Each of six booms is raised by one hydraulic cylinder with a fork at both ends. I need the pivot that joins a fork to its lug.

Take the fork's outer face as z = 0. The fork's cheeks fill z 0 to 30 and 61 to 91; the lug is 30 mm thick and sits midway with 0.5 mm of air on each side. All three bores are 60 mm.

At working pressure the largest cylinder pushes 422 kN, and its relief valve opens a fifth higher. The joint swings through about 70° and gets wet and gritty. Fitters must be able to take it apart on site from one side, with hand tools. 48 a year.

At relief pressure the load is 507 kN, carried in two shear planes round the grease bore: 507,000 / (2 × 2,790 mm²) = 91 MPa. Bending decides the steel. With the lug's load spread over its width, the moment is 253,500 N × 23 mm = 5.8 kN m, which gives 276 MPa in the shank. That calls for 42CrMo4, turned from bar, then hardened and ground where it swings.

The shank is 59.92 mm, so it slides into the 60 mm bores by hand. A head of 68 mm, 10 mm thick, stops it on one side. On the other a standard circlip sits in a 57 mm groove, which starts at 91.5 mm and so leaves 0.5 mm of end play over the 91 mm fork. Circlip pliers are all that a fitter needs.

The last 3 mm taper by 1.5 mm on the radius, to find the three bores in turn.

A plain pin has no way in for grease, and a loaded joint that swings in water and grit will score and seize without it. So the head takes an M10x1 grease nipple, a 6 mm bore runs from there along the axis to z = 80, and 4 mm cross holes go right through the pin at z = 15, 45.5 and 76, the middles of the cheeks and the lug. Each has two mouths, so that the load can't shut both.

The middle hole lies where the pin bends most, and can treble the 276 MPa at its mouth, to about 830. Tempered 42CrMo4 of this size yields at 650. So the holes are drilled and their mouths rounded to 1 mm before the shank is hardened: the peak then lies in the hard skin, with no sharp edge to start a crack.

CAD program (build123d, mm):

```python
"""Fork pin 60."""

import re
from functools import cache
from build123d import *

PIN_PLAY = 0.08
END_PLAY = 0.5
CIRCLIPS = {30: (28.6, 1.6, 1.5), 50: (47, 2.15, 2), 60: (57, 2.15, 2)}  # DIN 471: groove diameter, groove width, ring thickness
FORKS = {30: (25, 15, 28, 35), 50: (30, 24, 45, 55), 60: (30, 30, 55, 70)}  # by pin: the lug's thickness, the fork's cheek and radius, the lug's radius
S355 = "structural steel S355"
ALLOY = "alloy steel 42CrMo4"
WHITE = "#dcdccb paint"


def turned(profile, holes=()):
    """Round about z through profile (radius, z). holes: (x, y, d), right through."""
    with BuildPart() as part:
        with BuildSketch(Plane.XZ):
            Polygon(*profile, align=None)
        revolve(axis=Axis.Z)
        for x, y, d in holes:
            with Locations((x, y)):
                Hole(d / 2)
    return part.part


def pin(d, grip):
    """Head below z = 0, shank PIN_PLAY thinner than d, DIN 471 groove beyond the grip."""
    r, head, (groove, width, _) = (d - PIN_PLAY) / 2, d / 2 + 4, CIRCLIPS[d]
    neck, end = grip + END_PLAY, grip + END_PLAY + width + 8
    return turned([(0, -10), (head - 1, -10), (head, -9), (head, 0), (r, 0), (r, neck), (groove / 2, neck), (groove / 2, neck + width), (r, neck + width), (r, end - 3), (r - 1.5, end), (0, end)])


PIECES = {}


def listed(function, entry):
    name = re.sub(r" m(?=\d)", " M", function.__name__[5:].replace("_", " ").capitalize())
    PIECES[name] = entry
    return cache(function)


def made(material=S355, finish=WHITE):
    """Lists a piece that the shop makes, under its function's name."""
    return lambda function: listed(function, {"folder": function.__name__[5:], "material": material, "finish": finish})


def fork_width(d):
    return FORKS[d][0] + 2 * (END_PLAY + FORKS[d][1])


@made(ALLOY, "steel")
def make_fork_pin_60():
    """A grease nipple, M10x1 in the head, feeds the fork's cheeks and the lug."""
    width, cheek = fork_width(60), FORKS[60][1]
    levels = (cheek / 2, width / 2, width - cheek / 2)
    blank = pin(60, width)
    with BuildPart() as part:
        add(blank)
        with Locations(Location((0, 0, -10), (180, 0, 0))):
            Hole(5, 10)
            Hole(3, levels[-1] + 14)
        with Locations(*[Location((0, 0, z), (90, 0, 0)) for z in levels]):
            Hole(2)
        fillet([e for e in part.edges() if abs(e.center().Y) > 29], 1)  # the cross holes' mouths, before hardening
    return part.part


result = make_fork_pin_60()
```
